At six places in a toy, a washer must lie between the 23 mm flange of a plastic bearing, or another disc, and whatever ends the stack, such as an O-ring of 1.2 mm cord or a rubber band. At four of them the shaft is plus-shaped, 13 mm across with 3 mm webs, and at two it is a single such web; the washer must turn with it so that the ring doesn't rub, and it carries at most the weight of the toy, 185 g or 1.8 N, when a child lifts it by one shaft. Children sort the pieces by eye, among round discs of 22.5 mm with the same hole, and 120,000 washers are needed a year.

With under 2 N to carry, strength decides nothing here; fit and recognition do. The washer is laser-cut from 3 mm MDF, the same thin sheet as the shaft's webs.

A plus-shaped hole keys it to the shaft. The slots are 3.25 mm wide for easy threading, but only 13.1 mm from end to end, so the cut edges of the shaft centre it. The O-ring then bears on wood that turns with it.

The outline is an octagon, 22.6 mm across its flats, which a child can tell at once from a round disc. It covers nearly the whole bearing flange and leaves about 4.5 mm of board outside the hole's corners. The corners are rounded to 2 mm, for small fingers.

The model, in build123d:

```python
"""Washer."""

from build123d import *

THIN = 3
PLAY = 0.25                     # a slot over its tab
SNUG = 0.1                      # a push fit, and a hole over the cut edges that centre it
HALF = 6.5
WASHER_D = 24.5


def outline(*corners):
    """A face through these corners."""
    face = Face(Wire.make_polygon([c[:2] for c in corners]))
    for x, y, radius in (c for c in corners if len(c) == 3):
        face = face.fillet_2d(radius, [face.vertices().sort_by_distance((x, y, 0))[0]])
    return face if face.normal_at().Z > 0 else -face


def on_side(side, corners):
    return [(side * c[0], *c[1:]) for c in corners]


def both_sides(*half):
    """A face that is symmetric about the y axis, from the corners of its right half."""
    return outline(*half, *on_side(-1, [c for c in reversed(half) if c[0]]))


def cross_hole(play=PLAY, end_play=SNUG):
    """The hole that keys a disc on a cross shaft; the strips' cut edges centre it."""
    arm, web = HALF + end_play / 2, (THIN + play) / 2
    return both_sides((web, -arm), (web, -web), (arm, -web), (arm, web), (web, web), (web, arm))


with BuildPart() as washer:
    with BuildSketch() as plan:
        RegularPolygon(WASHER_D / 2, 8)
        fillet(plan.vertices(), 2)
        add(cross_hole(), mode=Mode.SUBTRACT)
    extrude(amount=THIN)

result = washer.part
```
